Both wing rockers of a small flapping bird swing on one pin, 30 degrees each, 17 times a second, with only a dab of grease. The pin is held at one end, in a blind seat 5.35 mm deep in a plastic frame. The two plastic hubs, 2.6 mm across at their ends, are set before the frame first, and the pin is then pushed through them from the front into its seat. They reach 8.0 mm ahead of the frame's face; they must stay on with 0.15 mm more end play. Their bores and the seat will be moulded to suit the pin. Size it for 7 N sideways, 7.45 mm ahead of the frame's face. Yearly need: 200,000.

Held at one end, the pin bends most at the frame's face: 7 N × 7.45 mm = 52 N·mm. At 1.2 mm diameter the section modulus is 0.17 mm³ and the stress about 310 MPa, easy for hardened 420 stainless. A 1.0 mm pin would also survive, but it would bend twice as far, and the hubs have room for 1.2 with 0.65 mm of wall at their ends.

The shank is 13.5 mm long: 5.35 in the seat, 8.0 for the hubs and 0.15 of play. Pressed home on the seat's floor, it sets that play by itself. A 1.8 mm head, 0.5 high, keeps the hubs on. The tip has a 0.2 mm point that finds the bores. A plain headed shank suits cold heading from wire; knurling of the tip and hardening follow.

CAD program (CadQuery, mm):

```python
"""Pivot pin."""

import cadquery as cq

PIVOT_PIN = (1.2, 13.5, 1.8, 0.5)
PIN_POINT = 0.2


def pin_profile(shank, length, head, height):
    """Half the section of a headed pin: its head bears on z = 0 and its shank runs up."""
    return [(0, -height), (head / 2 - 0.3 * height, -height), (head / 2, -0.6 * height), (head / 2, 0), (shank / 2, 0),
            (shank / 2, length - PIN_POINT), (shank / 2 - PIN_POINT, length), (0, length)]


sizes = PIVOT_PIN

result = cq.Workplane("XZ").polyline(pin_profile(*sizes)).close().revolve(360, (0, 0), (0, 1))
```
